Each leg of a motion platform ends in a ball joint, and this part ties the joint's stud to the underside of a 6 mm steel plate. Take the ball's centre as datum: the plate's underside is 70.3 mm above it, and the stud is threaded M16 × 1.5 from 28 to 62 mm along its axis, with an 8 mm locknut to go on below. With the plate level, the legs lean between 6.4° and 8.7°, their tops toward the plate's middle. Two 3 mm spring pins, 10 mm long, stand 3 mm into the plate, 11 mm either side of the stud's axis. Force along the leg reaches 4 kN, either way. The firm builds 150 platforms a year, with three of these in each.

The stud should be straight in its joint when the plate is level, so that the ball's swing is free for tilting. I therefore lean the boss by 8°, inside the legs' range, by cutting its top face at that angle. The rest is a 28 mm bar, turned and tapped.

S235 welds to the steel plate. The boss is 30 mm long on its axis and starts 41 mm from the ball, so the locknut has thread below it and the stud engages 21 mm, or 1.3 diameters. The wall round the thread is 6 mm.

A slanted boss can be welded on turned the wrong way. Two blind holes, 7 mm deep and square to the slanted face, take the spring pins, which place the boss and keep its lean in the leg's plane. It still fits when turned half round, so the direction of the lean must be checked before welding. The lower edges of bar and thread have 0.5 mm chamfers.

The part in FreeCAD (millimetres):

```python
"""Plate boss. Its origin is the middle of its lower end, 41 mm from the ball's centre; Z runs up the stud's axis, and X points away from the plate's middle."""

import FreeCAD as App
import Part
from FreeCAD import Vector

LEAD_IN = 0.5
JOINT_M = 16
BOSS_D = 28
BOSS_L = 30
BOSS_TILT = 8  # the bosses lean as the legs do, so the ball joints are straight when the plate is level
PIN_D, PIN_L, PIN_Y, PIN_PROUD = 3, 10, 11, 3  # two spring pins place and clock each boss for welding


def blind_hole(d, depth):
    """A drilled hole down from the origin, with its point."""
    bore = Part.makeCylinder(d / 2, depth, Vector(0, 0, -depth))
    point = Part.makeCone(0, d / 2, 0.3 * d, Vector(0, 0, -depth - 0.3 * d))
    return bore.fuse(point)


tilt = App.Rotation(Vector(0, 1, 0), BOSS_TILT)
BOSS_PINS = [App.Placement(Vector(0, side * PIN_Y, BOSS_L), tilt) for side in (-1, 1)]

hole = blind_hole(PIN_D, PIN_L - PIN_PROUD)

boss = Part.makeCylinder(BOSS_D / 2, 2 * BOSS_L)
boss = boss.cut(Part.makeCylinder(JOINT_M / 2, 2 * BOSS_L))
boss = boss.makeChamfer(LEAD_IN, [e for e in boss.Edges if abs(e.CenterOfMass.z) < 0.005])

# everything above the tilted upper end
above = Part.makeBox(4 * BOSS_L, 4 * BOSS_L, 2 * BOSS_L, Vector(-2 * BOSS_L, -2 * BOSS_L, 0))
boss = boss.cut(above.transformed(App.Placement(Vector(0, 0, BOSS_L), tilt).toMatrix()))

for pin in BOSS_PINS:
    boss = boss.cut(hole.transformed(pin.toMatrix()))

result = boss.removeSplitter()
Part.show(result)
```
